- Keeps the control ring of a lens iris in its bore while leaving it free to turn.
- Bore 34 mm; groove 35 mm across and 0.7 mm wide.
- Control ring: 33.94 mm across, about 15 g, with its flat front face 0.05 mm behind the groove. That face is solid outside 24.6 mm diameter.
- A glass sits 0.97 mm ahead of the groove, and light needs the middle 26 mm clear.
- Goes in from the front, by hand tool, after the iris is in place. It must come out again for repair.
- Load: friction of the iris, and knocks in use.
- 10,000 a year.

I stamp the clip from spring steel strip 0.6 mm thick, which leaves 0.1 mm of play in the groove, and blacken it because it lies near the light.

Its free diameter is 35.3 mm, so in the 35 mm groove it presses outward and cannot rattle. The band is 2.4 mm wide. In the groove that leaves a 30.2 mm opening, clear of the light, and about 1.9 mm of the clip stands in from the bore to hold the ring.

To pass the 34 mm bore the clip must close by 1.3 mm on diameter, which takes π × 1.3 = 4.1 mm out of the 7 mm gap. The bending strain then averages 1.2 × (1/15.8 − 1/16.45) = 0.3%, or about 620 MPa. Pliers at the ends bend the clip most opposite the gap, up to twice the average. That is 0.6%, or about 1240 MPa, still within spring strip hardened to a tensile strength of 1500 MPa or more.

Two 1 mm holes take the pliers, with 0.7 mm of metal around them. The corners at the gap are rounded to 0.4 mm so that they do not scrape the bore.

CAD program (FreeCAD, mm):

```python
"""Circlip."""

from math import sqrt
import FreeCAD as App
import Part
from FreeCAD import Vector

CLIP_GROOVE_D = 35
CLIP_D, CLIP_W, CLIP_T, CLIP_GAP, CLIP_HOLE = CLIP_GROOVE_D + 0.3, 2.4, 0.6, 7, 1  # free size: it presses on the groove's floor
CLIP_HOLES = [(sqrt(((CLIP_D - CLIP_W) / 2) ** 2 - y**2), y) for y in (-CLIP_GAP / 2 - CLIP_W / 2, CLIP_GAP / 2 + CLIP_W / 2)]

clip = Part.makeCylinder(CLIP_D / 2, CLIP_T)
clip = clip.cut(Part.makeCylinder(CLIP_D / 2 - CLIP_W, CLIP_T))
clip = clip.cut(Part.makeBox(CLIP_D, CLIP_GAP, CLIP_T, Vector(0, -CLIP_GAP / 2, 0)))
clip = clip.Solids[0]
clip = clip.makeFillet(0.4, [e for e in clip.Edges if e.BoundBox.ZLength > CLIP_T / 2])
for x, y in CLIP_HOLES:
    clip = clip.cut(Part.makeCylinder(CLIP_HOLE / 2, CLIP_T, Vector(x, y, 0)))

result = clip
Part.show(result)
```
